Eleven cables and hoses of 4 to 16 mm, 664 mm² in all, rise through the hollow turning joint of a robot, and this part keeps them apart from the gears and grease around them; 300 are needed a year. Measured up from the outer face of the fixed cover below, it stands in the cover's 50 mm bore, which is 20 mm long, passes a gear of 54 mm bore that spins round it, meets a 50 mm lip seal between 162 and 170 mm, and must come out above the raised rim round its hole in the turret's floor; the rim's top is at 176 mm, the floor at 170 mm. The turret and its seal swing ±160° round it at up to 140°/s, and a plastic bush 2 mm thick lines each mouth.

The seal fixes the outside at 50 mm and the cables want all the room inside. I turn it from steel tube and leave a wall of 2.7 mm round a 44.45 mm bore. Inside the bushes 40.4 mm remain, and the leads fill 52% of that, so they can shift as the joint twists them.

The outside is 49.9 mm. That leaves 0.05 mm a side in the cover for retaining compound, which both holds and seals, and 2 mm to the spinning gear. A 56 mm collar, 4 mm thick, bears on the cover's outer face and sets the height. The top ends at 183 mm, 7 mm above the rim and 13 mm above the turret's floor, so spilt dust or oil does not run in. Its edge is chamfered to let the seal slide on. A common chamfer of 1 mm at 45° would leave 47.9 mm across the end, and the lip of a 50 mm seal needs 46.5 mm or less, on a slope of 15 to 30°, or it can catch and fold. So the chamfer is 1.75 mm deep and 4 mm long, which gives 46.4 mm at 24° and leaves 1 mm of wall at the tip.

CAD program (FreeCAD, mm):

```python
"""Cable tube. z = 0 is the reducer carrier's face, 123 mm above the cover's outer face from which the brief measures."""

import FreeCAD as App
import Part
from FreeCAD import Vector

BASE_SEAT = 154
BASE_BOSS = 90
COVER_THICK = 11
TUBE_D = 50
TUBE_BORE = 44.45
TUBE_TOP = 60
TUBE_LEAD = (1.75, 4)  # the top's chamfer, which opens the seal's lip: depth and length

J1_FLANGE = (24, 48)  # from and to, under the carrier's face


def turned(points):
    """Revolves half a round piece's section, as (radius, z), about Z."""
    corners = [Vector(x, 0, z) for x, z in points]
    face = Part.Face(Part.makePolygon(corners + corners[:1]))
    return face.revolve(Vector(0, 0, 0), Vector(0, 0, 1), 360)


TUBE_FOOT = BASE_SEAT + J1_FLANGE[1] - BASE_BOSS + COVER_THICK  # how far the base cover's outer face lies under z = 0


def cable_tube_section():
    """Retaining compound holds and seals it in the base cover."""
    r, inner, (deep, long) = (TUBE_D - 0.1) / 2, TUBE_BORE / 2, TUBE_LEAD
    return [
        (inner, -TUBE_FOOT - 4),
        (28 - 0.5, -TUBE_FOOT - 4),
        (28, -TUBE_FOOT - 4 + 0.5),
        (28, -TUBE_FOOT),
        (r, -TUBE_FOOT),
        (r, TUBE_TOP - long),
        (r - deep, TUBE_TOP),
        (inner, TUBE_TOP),
    ]


def make_cable_tube():
    return turned(cable_tube_section())


result = make_cable_tube()
Part.show(result)
```
